Twelve reamed holes in a plate set the angle of an indexing head. This part enters one of them; a spring pushes it in and a knob pulls it out.

Distances run backwards from the plate's face:
- Plate holes: 3.5 mm, countersunk 0.5 mm deep, 17.5 mm from the spindle's axis. Enter by 3 to 4 mm.
- Guide bores: 6.5 mm from 3.5 to 18.5 mm, then 4 mm from 18.5 to 21 mm.
- Spring: 5 mm inside, 6.2 mm outside. It rests on the step at 18.5 mm and pushes forwards at 8 mm. It is solid at 4.2 mm.
- Knob: stops on a fixed face at 22 mm. It has a 4 mm bore up to 25 mm, then an M3 thread to 31 mm.

Side play becomes angle error. The spring must never be crushed solid. Thousands of strokes a year in oil. 100 a year.

Play and wear decide this pin, so it is turned from O1, hardened and ground, with the threaded tail left soft.

The tip is parallel, 3.495 mm, so side force cannot wedge it out. It enters 3.5 mm, with a 0.5 mm chamfer to find the hole. The body is 6.495 mm and sits right at the guide's mouth, so little of the pin overhangs. The stem behind is 3.98 mm; it is far from the tip, where looseness matters less.

The body's rear shoulder takes the spring. Behind it a 4.8 mm step runs inside the coils and meets the guide's inner step after 4.5 mm of pull. The tip is then 1 mm clear of the plate and the spring is still 6 mm long, well off solid.

The stem reaches 3 mm into the knob's bore and takes side loads there, so the 5 mm of M3 thread only pulls.

CAD program (build123d, mm):

```python
"""Index pin. z = 0 is the shoulder between thread and stem, 25 mm behind the plate's face; z runs forwards to the tip.

Names that end in _X are places along the head, also forwards; PLATE_X is the plate's face.
"""

from build123d import *

EDGE = 0.3  # edge break
FIT, PIN_FIT = 0.02, 0.005  # play of the pin's stem in its guide bore, and of the pin's body and tip, which locate
PITCH = {3: 0.5, 4: 0.7, 5: 0.8, 6: 1, 13: 0.75}
PULL_TAP = (3, 9, 10.5)
BASE_X = -29
PLATE_X = -11
HOLE_D = 3.5
BRACKET_T = 4
BRACKET_X = BASE_X - BRACKET_T
SLEEVE_L = 14.5
FLOOR_T = 1
GUIDE_BORE, TAIL_BORE, TAIL_BORE_L = 6.5, 4, 2.5  # both guides of the pin are in one bush
ENGAGE, STROKE = 3.5, 4.5
PIN_STEP_D, PIN_TAIL, PIN_PILOT = 4.8, 5, 3
SPRING_L = 10.5
SPRING_X = BRACKET_X + FLOOR_T + TAIL_BORE_L
PIN_X = BRACKET_X - PIN_PILOT
PIN_STEP = SPRING_X + STROKE - PIN_X
PIN_BODY = (SPRING_X + SPRING_L - PIN_X, BASE_X + SLEEVE_L - PIN_X)
PIN_L = PLATE_X + ENGAGE - PIN_X


def land(d, start, end, first=EDGE, last=EDGE):
    """Outline of one diameter, with a chamfer at its first and last edge."""
    r = d / 2
    return list(dict.fromkeys([(r - first, start), (r, start + first), (r, end - last), (r - last, end)]))


def stud(d, length):
    """Outline of a thread under a shoulder at z = 0, with its lead-in and relief."""
    depth, relief = 0.7 * PITCH[d], 2 * PITCH[d]
    return land(d, -length, -relief, depth, 0) + [(d / 2 - depth, -relief), (d / 2 - depth, 0)]


PIN_OUTLINE = (land(TAIL_BORE - FIT, 0, PIN_STEP, EDGE, 0)
               + land(PIN_STEP_D, PIN_STEP, PIN_BODY[0], 0, 0)  # ends the stroke on the guide bush
               + land(GUIDE_BORE - PIN_FIT, *PIN_BODY, 0.2)
               + land(HOLE_D - PIN_FIT, PIN_BODY[1], PIN_L, 0, 0.5))
outline = stud(PULL_TAP[0], PIN_TAIL) + PIN_OUTLINE

with BuildPart() as body:
    with BuildSketch(Plane.XZ):
        Polygon((0, outline[0][1]), *outline, (0, outline[-1][1]), align=None)
    revolve(axis=Axis.Z)

result = body.part
```
